Four long screws hold the aluminium housings of a servo motor together. Each passes 3.4 mm holes through 113.5 mm of aluminium, measured from the seat under its head, and ends in an M3 x 0.5 thread in a die-cast bracket, 7.5 deep with 2 more drilled. The head must fit a counterbore 5.8 across and 5 deep and be driven from there. The joints carry 3.82 N m of torque and 6.4 N m of bending, and the housing heats from 20 to 100 °C. That makes 80,000 screws a year.

No stock M3 screw is this long, so it is headed from 23MnB4 wire in two blows, with a rolled thread, and hardened to class 8.8. At 120 mm under the head it engages 6.5 mm, more than two diameters in cast aluminium, and stops 1 mm short of the last full thread. The socket head is 5.5 across and 3 high, so it lies 2 mm below the face.

Heat sets the strength. The aluminium grows 113.5 x 11.5e-6 x 80 = 0.10 mm more than the screw, which adds up to 1.1 kN. Tightened to 1.5 kN, the screw then carries 2.6 kN on 5.03 mm², or 517 MPa against a yield of 640. Four times 1.5 kN is far above what the joint loads pull. The shank stays at the wire's 2.7 mm; only the last 12 mm is threaded.

The part in build123d (millimetres):

```python
"""Tie screw. Longer than any stock M3 screw; the shank stays at the wire's size, under the rolled thread."""

from build123d import *

TIE_L = 120
TIE_SHANK_D = 2.7
TIE_THREAD_L = 12
SOCKET_HEADS = {2.5: (4.5, 2.5, 2, 1.4), 3: (5.5, 3, 2.5, 1.6)}  # ISO 4762: diameter, height, key, depth of the socket


def half_section(contour):
    """The face that a closed contour bounds on one side of the axis."""
    with BuildSketch(Plane.XZ) as section:
        Polygon(*[(d / 2, z) for d, z in contour], align=None)
    return section.sketch


def socket_head(size):
    d, height = SOCKET_HEADS[size][:2]
    return [(d, 0), (d, 0.9 * height), (0.91 * d, height), (0, height)]


size = 3
length = TIE_L
shank = [(3, TIE_THREAD_L - TIE_L), (TIE_SHANK_D, TIE_THREAD_L - TIE_L), (TIE_SHANK_D, 0)]

_, height, key, depth = SOCKET_HEADS[size]
with BuildPart() as screw:
    revolve(half_section([(0, -length), (0.77 * size, -length), (size, 0.12 * size - length), *shank, *socket_head(size)]), Axis.Z)
    with BuildSketch(Plane.XY.offset(height)):
        RegularPolygon(key / 2, 6, major_radius=False)
    extrude(amount=-depth, mode=Mode.SUBTRACT)

result = screw.part
```
